Small rollers on the front face of a cooking head carry a rotating drum, and this fixed stub holds one of them. Distances are from the head's face.

The roller's bearing, 12 × 28 × 8 mm with an inner ring 17 mm across, sits from 20 to 28 mm out. The roller's body begins at 14 mm, with a 24 mm bore behind the bearing. An M8 bolt with a 14 mm head runs through everything into a nut behind the face. The roller brings 85 N sideways, and 57 N outward at about 27 mm from its axis when the drum is tipped. Taking out the bolt must free the roller for cleaning. Oil and water run over it. The line needs 1,200 a year.

The stub works as a spacer clamped by the bolt, so it is turned from 304 bar with an 8.2 mm hole through it.

The loads tip it with at most 85 × 24 + 57 × 27 = 3,600 N mm. A 22 mm foot spreads this on the head's face. About 1.2 kN of bolt tension keeps the foot from lifting, and an M8 bolt gives several times that. The foot is 10 mm high and ends 4 mm short of the roller.

Above it the stub narrows to 16 mm, which clears the roller's bore by 4 mm all round and touches only the bearing's inner ring. The 12 mm seat is 7.8 mm long, 0.2 mm less than the bearing, so the bolt's head clamps the ring and not the stub. With the bolt out, stub and roller come away together.

CAD program (CadQuery, mm):

```python
"""Roller axle."""

import cadquery as cq

FACE_Z = 140
ROLLER_BEARING_Z = 160

seat = ROLLER_BEARING_Z - FACE_Z
axle = (
    cq.Workplane("XY")
    .circle(11)
    .extrude(10)
    .edges("%CIRCLE")
    .chamfer(0.5)
    .faces(">Z")
    .workplane()
    .circle(8)
    .extrude(seat - 10)
    .faces(">Z")
    .workplane()
    .circle(6)
    .extrude(7.8)
    .faces(">Z")
    .edges()
    .chamfer(0.4)
    .faces(">Z")
    .workplane()
    .hole(2 * 4.1)
)

result = axle
```
